- Stiffens the small tower that holds the upper swivel bearing of a castor. Two per tower, two towers per vehicle.
- The tower is a hoop of 8 mm plate, 200 mm long, standing on a base plate. Inside it is 154 mm wide and 134 mm high, with 10 mm radii in the top corners. Cross members hold its legs up to 42 mm above the base plate.
- A 50 mm spindle runs vertically through the middle.
- M16 nuts sit on the base plate and under the hoop's top, 78.5 mm either side of the spindle along the tower. A spanner must reach them.
- A kerb pushes the top with 19 kN, across the 154 mm width.
- Wet and muddy; 80 a year.

Without a web, the hoop's legs would have to bend. Each takes 9.5 kN over about 96 mm of free height, which gives 456 N m at its ends and 214 MPa in 200 × 8 mm plate. S235 has almost nothing left at that point.

A plate that fills the opening turns the bending into shear. Two webs of 154 × 8 mm carry 19 kN with under 8 MPa. They are 134 mm high, with 11 mm corner radii that clear the hoop's bends.

They stand 38 mm either side of the spindle's axis. That leaves 9 mm to the spindle and over 20 mm to the nuts. The outline is flat, so it is laser-cut from the same 8 mm S235 as the tower, welded in and painted.

CAD program (build123d, mm):

```python
"""Tower web."""

from build123d import *

Z = Vector(0, 0, 1)
DECK = 890
TUBE = 50
PLATE = 8
SWIVEL_Y = 135
TOWER_HALF = SWIVEL_Y - TUBE
TOWER_TOP = 1040
TOWER_BEND = 10


def outline(*corners):
    """A closed outline through (x, y), or (x, y, radius) where the corner is round."""
    with BuildSketch() as sketch:
        Polygon(*[c[:2] for c in corners], align=None)
        for c in corners:
            if len(c) > 2:
                fillet(sketch.vertices().sort_by_distance((*c[:2], 0))[0], c[2])
    return sketch.sketch


def flat(sketch, thickness, z=0):
    """A sketch raised along z."""
    extrude(Pos(0, 0, z) * sketch, thickness, dir=Z)


with BuildPart() as part:
    half, height = TOWER_HALF - PLATE, TOWER_TOP - DECK - 2 * PLATE
    flat(outline((-half, 0), (half, 0), (half, height, TOWER_BEND + 1), (-half, height, TOWER_BEND + 1)), PLATE)

result = part.part
```
